A breaker panel's tank of dry air, 0.02 MPa above atmosphere and sealed for life in a damp room, needs its top, stepped front and bottom closed between sides 411 mm apart and a back 847.5 mm behind the panel's front; 600 a year. In mm from the centre line/up from the tank's underside, the front 210 back carries 54 mm seal housings (0/527, 0/995), 16 mm drive bosses (−55/527, 135/409, 135/645, ±150/699, ±150/1023), a 76 mm sight port (−115/484), 20 mm gas pipes (−132/1077, −62/1077), a 23.9 mm earth boss (−140/387) and M8 studs (±192/375, ±192/1025). Below a step 255 up, the front 320 back carries a seat with 64 mm bores for 630 A bushings (−110/125, 0/125, 110/125), and the bottom a 130 mm bursting foil (700 back) and M8 studs (±192; 400 and 780 back); the top is 1145 up.

Every seam of a tank that is sealed for life can leak, so roof, upper front, step, lower front and floor are one strip with four folds. Separate plates would need 4 × 411 mm = 1.6 m more of gas-tight weld.

The strip is 2.5 mm stainless 304, laser-cut and folded. It welds well and needs no paint in the damp. It is also barely magnetic, so each 630 A bushing can have its own hole without heating the steel round it as mild steel would be heated. The gas pushes on the upper front with 0.411 × 0.89 × 20,000 = 7.3 kN; how far that wall bulges is still to be measured.

Holes for housings, bosses and pipes are only 0.1 to 0.2 mm over size, which locates these parts and leaves a narrow gap to weld or braze. At the bushings the holes are 76 mm, so a 6 mm ring of the seat lies bare for its seal weld. The floor has a 100 mm hole, on which the bursting foil laps by 15 mm.

The part in FreeCAD (millimetres):

```python
"""Feeder tank wrapper."""

import FreeCAD as App
import Part
from FreeCAD import Vector
from math import atan2, cos, degrees, radians, sin, tan


def polar(r, angle, about):
    return (about[0] + r * cos(radians(angle)), about[1] + r * sin(radians(angle)))


def heading(start, end):
    return degrees(atan2(end[1] - start[1], end[0] - start[0]))


def grid(us, vs):
    return [(u, v) for u in us for v in vs]


def both(size):
    return (-size, size)


DEPTH = 850
BODY_H = 1650
SHEET, WALL = 2, 2.5  # enclosure, tanks
TANK_Y, STEP_Y = 210, 320  # the tank's upper and lower front

WIDTH = 420
FLOOR = 505  # underside of the tank
HALF = WIDTH / 2
INNER = HALF - SHEET - WALL  # inside of the tank's side wall
BUSHINGS = FLOOR + 125
STEP = FLOOR + 255
SWITCH = FLOOR + 527

FLANGE_HOLE = 18  # screws and studs in a post's flange, from the panel's edge
SEAT_STUDS_Y = (400, 780)
CHEEK_STUDS = 120
CABLE_X = (-110, 0, 110)
INDICATOR_Z = 1582
GAUGE = (78 - HALF, INDICATOR_Z)
VALVE = (148 - HALF, INDICATOR_Z)
CABLE_WALL_HOLE = 76
DISC_Y = 700
DISC_HOLE = 100
EARTH_BOSS = (-140, -140)  # below the disconnector shaft
BREAKER_Z = 1500
SIGHT = (-115, -43)
SWITCH_PILLARS, BREAKER_PILLARS = [(-55, 0), (135, -118), (135, 118)], grid(both(150), (-296, 28))


def outline(points, x):
    """A polygon; a third number rounds that corner."""
    corners = [Vector(x, p[0], p[1]) for p in points]
    ends, arcs = [], []
    for i, (point, corner) in enumerate(zip(points, corners)):
        if len(point) == 2:
            ends.append((corner, corner))
            arcs.append(None)
            continue
        r = point[2]
        before = (corners[i - 1] - corner).normalize()
        after = (corners[(i + 1) % len(corners)] - corner).normalize()
        half_angle = before.getAngle(after) / 2
        run = r / tan(half_angle)
        start, end = corner + before * run, corner + after * run
        middle = corner + (before + after).normalize() * (r / sin(half_angle) - r)
        ends.append((start, end))
        arcs.append(Part.Arc(start, middle, end).toShape())
    edges = []
    for i, arc in enumerate(arcs):
        if arc:
            edges.append(arc)
        edges.append(Part.LineSegment(ends[i][1], ends[(i + 1) % len(ends)][0]).toShape())
    return Part.Face(Part.Wire(edges))


def strip(points, t, r, x):
    """Section of bent sheet. The points follow the face that is outside at the first bend; r is the inside radius."""
    ways = [heading(a, b) for a, b in zip(points, points[1:])]
    turns = [(b - a + 180) % 360 - 180 for a, b in zip(ways, ways[1:])]
    side = 90 if turns[0] > 0 else -90
    face, back = [points[0]], [polar(t, ways[0] + side, points[0])]
    for point, way, turn in zip(points[1:], ways, turns):
        outside = turn * side > 0
        face.append((*point, r + t * outside))
        back.append((*polar(t / cos(radians(turn / 2)), way + turn / 2 + side, point), r + t * (not outside)))
    return outline(face + [points[-1], polar(t, ways[-1] + side, points[-1])] + back[::-1], x)


def front_holes(d, spots, y):
    return [Part.makeCylinder(d / 2, WALL + 2, Vector(u, y - 1, v), Vector(0, 1, 0)) for u, v in spots]


def floor_holes(d, spots):
    return [Part.makeCylinder(d / 2, WALL + 2, Vector(u, v, -1)) for u, v in spots]


def above(spots, level):
    """Heights over the floor, measured from a piece's lower edge instead."""
    return [(u, z - level) for u, z in spots]


def about(centre, spots):
    return [(centre[0] + u, centre[1] + v) for u, v in spots]


TANK_BACK = DEPTH - WALL

cheek_studs = (STEP + CHEEK_STUDS, BODY_H - CHEEK_STUDS)
shafts = [(0, SWITCH), (0, BREAKER_Z)]
bosses = about((0, SWITCH), SWITCH_PILLARS) + about((0, BREAKER_Z), BREAKER_PILLARS)

step, top = STEP - FLOOR, BODY_H - FLOOR
tank_profile = [(TANK_BACK, top), (TANK_Y, top), (TANK_Y, step), (STEP_Y, step), (STEP_Y, 0), (TANK_BACK, 0)]

studs, row = both(HALF - FLANGE_HOLE), BUSHINGS - FLOOR
piece = strip(tank_profile, WALL, WALL, -INNER).extrude(Vector(2 * INNER, 0, 0))

holes = []
for d, spots in ((54.2, shafts), (16.2, bosses), (20.2, [GAUGE, VALVE]), (76.2, about((0, SWITCH), [SIGHT])),
                 (24, about((0, SWITCH), [EARTH_BOSS])), (8.1, grid(studs, cheek_studs))):
    holes += front_holes(d, above(spots, FLOOR), TANK_Y)
holes += front_holes(CABLE_WALL_HOLE, grid(CABLE_X, [row]), STEP_Y)
holes += floor_holes(DISC_HOLE, [(0, DISC_Y)]) + floor_holes(8.1, grid(studs, SEAT_STUDS_Y))

result = piece.cut(Part.makeCompound(holes))
Part.show(result)
```
